- 1,200 a year, one in the foot of each leg of a heavy laboratory table.
- It takes the threaded stem of a levelling foot and passes the load to the leg's base plate. The leg above is an air reservoir at up to 6 bar, so nothing may leak past the stem.
- Datum: the underside of the base plate, which is mild steel, 12 mm thick, with a 56 mm bore.
- Stem: M36 x 2. Its tip stands between 24 and 48 mm above the datum over the range of adjustment. Its lock nut, 55 mm across flats, tightens up against the underside of the boss, level with the datum.
- Room inside the leg: 100 mm in diameter, up to 100 mm above the datum.
- Load: 4.9 kN upward from the stem, when the table rocks on two diagonal feet.

A through thread would leak, so this is a blind boss turned from S235 bar, which welds to the base without trouble. A 55.5 mm spigot fills the plate's 12 mm thickness with 0.25 mm of play a side. Above it, a 60 mm body forms a shoulder that sets the height during welding.

The M36 x 2 thread is 50 mm deep, 2 mm more than the stem's deepest reach. The bore runs on to 56 mm for the tap's lead, which leaves an 8 mm roof under the 64 mm top. At the shallowest setting, about 22 mm of full thread still engages behind the stem's end chamfer, or 11 turns.

The stem pushes the shoulder away from the plate, so the ring weld carries the load. It is a fillet round the foot of the 60 mm body, laid on the plate's upper face before the leg tube goes on, because a bead on the underside would hold off the lock nut. With a 3 mm throat, 4,900 / (π x 60 x 3) = 9 MPa. The same weld seals the leg.

The part in CadQuery (millimetres):

```python
"""Foot boss."""

import cadquery as cq

BASE_T = 12
STEM_THREAD = 36
FINE_PITCH = 2
BOSS_D, BOSS_SEAT_D, BOSS_H, BOSS_TAP_H, BOSS_DRILL_H, BOSS_PLAY = 60, 56, 64, 50, 56, 0.5

boss = (
    cq.Workplane("XY")
    .circle((BOSS_SEAT_D - BOSS_PLAY) / 2)
    .extrude(BASE_T)
    .union(cq.Workplane("XY", origin=(0, 0, BASE_T)).circle(BOSS_D / 2).extrude(BOSS_H - BASE_T))
    .faces(">Z")
    .edges()
    .chamfer(1)
    .cut(cq.Workplane("XY").circle(STEM_THREAD / 2).extrude(BOSS_TAP_H))
    .cut(cq.Workplane("XY").circle((STEM_THREAD - FINE_PITCH) / 2).extrude(BOSS_DRILL_H))
)

result = boss
```
